- It carries the two bearings of a hand-turned nut and closes the top of an actuator's housing.
- Datum: the housing's top face, heights upward.
- Housing: aluminium, 50.8 mm outside, 38 mm bore, four M3 threads 8 mm deep on a 43 mm circle.
- Nut: 20 mm shaft with a collar below, whose upper face is at -4.5 mm. A retaining ring on the shaft sits at 8.55 mm.
- Bearings: a needle thrust bearing, 20 x 35 x 4 mm, on the collar; a ball bearing, 20 x 32 x 7 mm, just under the retaining ring.
- Knob: turns above 7.8 mm, with a hollow in its underside 36 mm across and up to 10.2 mm.
- Load: 1.5 kN along the axis, outward through the thrust bearing or inward through the ball bearing.
- Air, up to 60 °C, in view of the user.
- 500 a year.

Everything here is round and must be concentric, so the block is turned from 6061 bar. It is black anodised with the fits masked.

A 37.95 mm spigot, 3 mm deep, centres it in the housing. The thrust bearing bears on a face at -0.5 mm, inside a 35.5 mm recess. The ball bearing is pressed into a seat from above, 31.99 mm across and 7 mm deep. Its outer ring rests on a ledge; a 29 mm relief below keeps the inner ring free.

That seat has to reach 8.5 mm, higher than the knob's underside. So the flange stops at 6.5 mm and only a 35 mm boss goes on, into the knob's hollow with 0.5 mm a side.

Four M3 screws hold 1.5 kN, 375 N each, or 75 MPa in the thread's 5 mm². Their heads are sunk 3.2 mm, clear of the knob. That leaves 0.9 mm of metal outside each counterbore.

CAD program (build123d, mm):

```python
"""Bearing block. Heights count from the housing's foot: its top face, the brief's datum, is at HOUSING_H."""

from build123d import *

EDGE, BREAK = 0.5, 0.3  # chamfers
PLAY = 0.05
SNUG = 0.01
CLEAR = {3: 3.4, 4: 4.5, 5: 5.5}
ACT_D = 50.8
HOUSING_H = 58.5
BLOCK_CIRCLE = 43
BLOCK_TOP = 65
BLOCK_BOLT = 3
BLOCK_SINK = (6, 3.2)
BLOCK_BOLTS = [(p.position.X, p.position.Y) for p in PolarLocations(BLOCK_CIRCLE / 2, 4, 45)]
CAVITY_D = 38
SPIGOT_Z = 55.5
BLOCK_Z = 58
BLOCK_HOLE = 21
BLOCK_RELIEF = 29
BOSS_D = 35
BOSS_TOP = 67
RADIAL_D = 32
RADIAL_W = 7
THRUST_D = 35
RADIAL_Z = BOSS_TOP - RADIAL_W


def section(*steps):
    """A turned half section from (diameter, height, corner)."""
    return [(d / 2, *rest) for d, *rest in steps]


BLOCK_SECTION = section((BLOCK_HOLE, BLOCK_Z), (THRUST_D + EDGE, BLOCK_Z), (THRUST_D + EDGE, SPIGOT_Z), (CAVITY_D - PLAY, SPIGOT_Z, -BREAK),
                        (CAVITY_D - PLAY, HOUSING_H), (ACT_D, HOUSING_H, -BREAK), (ACT_D, BLOCK_TOP, -BREAK), (BOSS_D, BLOCK_TOP), (BOSS_D, BOSS_TOP, -BREAK),
                        (RADIAL_D - SNUG, BOSS_TOP, -EDGE), (RADIAL_D - SNUG, RADIAL_Z), (BLOCK_RELIEF, RADIAL_Z),
                        (BLOCK_RELIEF, RADIAL_Z - EDGE), (BLOCK_HOLE, RADIAL_Z - EDGE))


def outline(corners):
    with BuildSketch() as sketch:
        with BuildLine():
            Polyline([c[:2] for c in corners], close=True)
        make_face()
        for x, y, size in (c for c in corners if any(c[2:])):
            corner = sketch.vertices().sort_by_distance((x, y, 0))[0]
            (fillet if size > 0 else chamfer)(corner, abs(size))
    return sketch.sketch


def turned(half_section):
    with BuildPart() as piece:
        with BuildSketch(Plane.XZ):
            add(outline(half_section))
        revolve(axis=Axis.Z)
    return piece.part


with BuildPart() as block:
    add(turned(BLOCK_SECTION))
    with Locations((0, 0, BLOCK_TOP)), Locations(*BLOCK_BOLTS):
        CounterBoreHole(CLEAR[BLOCK_BOLT] / 2, BLOCK_SINK[0] / 2, BLOCK_SINK[1])

result = block.part
```
